Cooling water enters and leaves a pump's baffle through two ports on its stainless jacket, which is 142 mm outside with a 2 mm wall and has a 14 mm radial hole for each port. Each port takes a hose nipple with a G1/4 thread that reaches in 12 mm, a hexagon 16 mm across flats and 18 mm across its corners, and an 11 × 1.5 mm O-ring in a neck 11.2 mm across and 2.5 mm long under the hexagon; measured outward from the jacket's surface, the pump's flange reaches 21.5 mm, 36.5 mm below the port's axis, and hose and spanner must clear it. The water runs at 1.5 L/min and up to 3 bar, which pushes on the nipple with 44 N (0.3 MPa × 145 mm²), the jacket with its ports passes a brazing furnace before use, and at two per pump the yearly need is 400.

This is a threaded socket on a thin wall: 2 mm of jacket can't hold a G1/4 thread. I turn it from 304L bar, which welds to the jacket and still resists water after the furnace.

It stands 24 mm off the jacket, so the nipple's hexagon seats 2.5 mm outside the flange's edge. The body is 18 mm across, as wide as the hexagon's corners, and leaves 2.4 mm of wall outside the thread.

A 13.6 mm spigot, 2 mm long, drops into the 14 mm hole and holds the boss in place for welding. It is as long as the wall is thick, so it doesn't stick into the water space.

At the mouth, a smooth seat 13.6 mm across squeezes the O-ring into 1.2 mm of room, 20 % less than its cord. The thread runs on to 14.5 mm depth, past the nipple's end. The 9 mm bore behind it passes the water at 0.4 m/s.

The model, in CadQuery:

```python
"""Water boss."""

import cadquery as cq

WELD_GAP = 0.4
EDGE = 0.4
LEAD = 0.7
WALL = 2
BOSS_D = 18
BOSS_L = 24
BOSS_SPIGOT = 14
BOSS_BORE = 9
PIPE_D = 13.157
PIPE_CORE = 11.8
PIPE_TAP = 14.5
PIPE_DRILL = 17
PIPE_SEAT = 13.6
NIPPLE_RELIEF = (11.2, 2.5)


def turned(*corners):
    """A turned piece, from the corners (diameter, z) of its half section."""
    return (
        cq.Workplane("XZ")
        .polyline([(d / 2, z) for d, z in corners])
        .close()
        .revolve(360, (0, 0, 0), (0, 1, 0))
    )


def water_port(z):
    """G1/4 down from z, behind a seat for the nipple's O-ring."""
    floor = z - NIPPLE_RELIEF[1]
    return turned(
        (0, z - PIPE_DRILL),
        (PIPE_CORE, z - PIPE_DRILL),
        (PIPE_CORE, z - PIPE_TAP),
        (PIPE_D, z - PIPE_TAP),
        (PIPE_D, floor),
        (PIPE_SEAT, floor),
        (PIPE_SEAT, z - LEAD),
        (PIPE_SEAT + LEAD, z),
        (0, z),
    )


spigot = BOSS_SPIGOT - WELD_GAP
part = turned(
    (BOSS_BORE, -WALL),
    (spigot, -WALL),
    (spigot, 0),
    (BOSS_D, 0),
    (BOSS_D, BOSS_L - EDGE),
    (BOSS_D - 2 * EDGE, BOSS_L),
    (BOSS_BORE, BOSS_L),
)

result = part.cut(water_port(BOSS_L))
```
